- Carries one canister's release hook, servo and lug guide under a drone.
- Datum: the hook shaft's axis; x along it, y along the canister, z up.
- Hook: 8 mm thick, sweeps a 27 mm radius, but never rises above z 10. Its shaft's two bushes, 10 mm outside, have flanges seated at x ±15.
- Guide: 21.6 mm wide inside the beam, with a cover against its underside at z -30. 5 mm pins at y ±26, z -19.
- Servo, on the +x side: M3 screws at y -14 and 34, z ±5.
- Sensor: M8 × 1 from the -x side, at y 0, z -19.
- Two 20 mm rack tubes cross at y ±195, z 0.
- Saddle plates close the ends at y ±262, with M4 screws at x ±11, z 12.
- A key must reach the hook's set screw from above.
- Load: 300 N downward at the hook.
- Outdoors; 300 a year.

The hook and guide need a long space open below, with two true walls for the shaft. That is a channel, constant along its length, so it is sawn from an extruded 6061 profile and milled through both walls at once, which keeps the bush holes in line.

It is 30 mm wide outside, with 4 mm walls that leave 22 mm for the guide, and 46 mm high. The load bends it with 300 × 390 / 4 = 29 N m, around 10 MPa, so the hook's room sets the size and not strength. Four windows of 52 × 26 mm through the walls take out weight.

The upper corners are thickened inside, so the saddles' M4 holes can run 10 mm into solid metal at each end. The 3 mm web has a hole over each rack tube for a bolt, and one over the hook for the key.

The part in CadQuery (millimetres):

```python
"""Release beam."""

from math import cos, radians, sin
import cadquery as cq

NODE_R = 450
RACK_D = 20
CLEAR = {2.5: 2.9, 3: 3.4, 4: 4.5, 5: 5.5, 6: 6.6}
PITCH = {2.5: 0.45, 3: 0.5, 4: 0.7, 5: 0.8, 6: 1, 8: 1}
PRESS = 0.02
EDGE_BREAK = 0.3  # on cut edges of the pieces that are too large to tumble
TUBE_PLAY = 0.3
RING_A = NODE_R * cos(radians(30))
LEG_Y = RING_A * sin(radians(30))
BUSH_OD = 10
BEAM_L = 524
BEAM_W, BEAM_WALL, BEAM_WEB, BEAM_TOP, BEAM_UNDER, PORT_AT = 30, 4, 3, 16, -30, (11, 12)
BEAM_WINDOW, BEAM_WINDOW_YS, BEAM_WINDOW_Z = (52, 26), (-146, -84, 84, 146), -8
STOP_PINS = [(-26, -19), (26, -19)]
STOP_PIN_D = 5
SENSOR_D = 8
SENSOR_Z = -19
SERVO_Y = 10
SERVO_HOLES = (48, 10)
SIGNS = (1, -1)


def four(x, y):
    return [(i * x, j * y) for i in SIGNS for j in SIGNS]


def tapped(plane, places, d, thread, drilled):
    """Blind tapped holes: the thread, and the tap drill's hole beyond it."""
    holes = plane.pushPoints(places).circle(d / 2).extrude(-thread)
    return holes.union(plane.pushPoints(places).circle((d - PITCH[d]) / 2).extrude(-drilled))


PORTS = [(s * PORT_AT[0], PORT_AT[1]) for s in SIGNS]
SERVO_SCREWS = [(SERVO_Y + y, z) for y, z in four(SERVO_HOLES[0] / 2, SERVO_HOLES[1] / 2)]


def beam_section():
    """The corners (x, z, radius) of the section's right half."""
    x, inner, web = BEAM_W / 2, BEAM_W / 2 - BEAM_WALL, BEAM_TOP - BEAM_WEB
    return [
        (inner - 4, web, 0),
        (inner - 4, PORT_AT[1] - 4, 2),
        (inner, PORT_AT[1] - 4, 1),
        (inner, BEAM_UNDER, 0.5),
        (x, BEAM_UNDER, 0.5),
        (x, BEAM_TOP, 1),
    ]


corners = beam_section()
right = [(x, z) for x, z, r in corners]
left = [(-x, z) for x, z in reversed(right)]
beam = cq.Workplane("XZ", origin=(0, BEAM_L / 2, 0)).polyline(right + left).close().extrude(BEAM_L)
for x, z, r in corners:
    if r:
        for s in SIGNS:
            beam = beam.edges(cq.selectors.NearestToPointSelector((s * x, 0, z))).fillet(r)

plan = cq.Workplane("XY").box(BEAM_W, BEAM_L, 2 * (BEAM_TOP - BEAM_UNDER)).edges("|Z").chamfer(EDGE_BREAK)
beam = beam.intersect(plan)

# windows and leg holes, through both walls
side = cq.Workplane("YZ", origin=(-BEAM_W / 2, 0, 0))
windows = (
    side.pushPoints([(y, BEAM_WINDOW_Z) for y in BEAM_WINDOW_YS])
    .rect(*BEAM_WINDOW)
    .extrude(BEAM_W)
    .edges("|X")
    .fillet(8)
)
legs = side.pushPoints([(s * LEG_Y, 0) for s in SIGNS]).circle((RACK_D + TUBE_PLAY) / 2).extrude(BEAM_W)
beam = beam.cut(windows).cut(legs)
rims = cq.selectors.BoxSelector(
    (-BEAM_W, -BEAM_L / 2 + 5, BEAM_UNDER + 5), (BEAM_W, BEAM_L / 2 - 5, BEAM_TOP - 3)
)
beam = beam.faces("<X or >X").edges(rims).chamfer(EDGE_BREAK)

# bush and stop pins
beam = beam.cut(side.circle((BUSH_OD - PRESS) / 2).extrude(BEAM_W))
beam = beam.cut(side.pushPoints(STOP_PINS).circle((STOP_PIN_D - PRESS) / 2).extrude(BEAM_W))

# servo screws in one wall, sensor in the other
servo_side = cq.Workplane("YZ", origin=(BEAM_W / 2, 0, 0))
beam = beam.cut(servo_side.pushPoints(SERVO_SCREWS).circle(3 / 2).extrude(-(BEAM_WALL + 1)))
beam = beam.cut(side.pushPoints([(0, SENSOR_Z)]).circle(SENSOR_D / 2).extrude(BEAM_WALL))

# screws through the web
top = cq.Workplane("XY", origin=(0, 0, BEAM_TOP))
beam = beam.cut(top.pushPoints([(0, y) for y in (-LEG_Y, 0, LEG_Y)]).circle(CLEAR[4] / 2).extrude(-BEAM_WEB))

# tapped ports in both ends
ports = tapped(cq.Workplane("XZ", origin=(0, -BEAM_L / 2, 0)), PORTS, 4, 10, 13)
beam = beam.cut(ports).cut(ports.mirror("XZ"))

result = beam
```
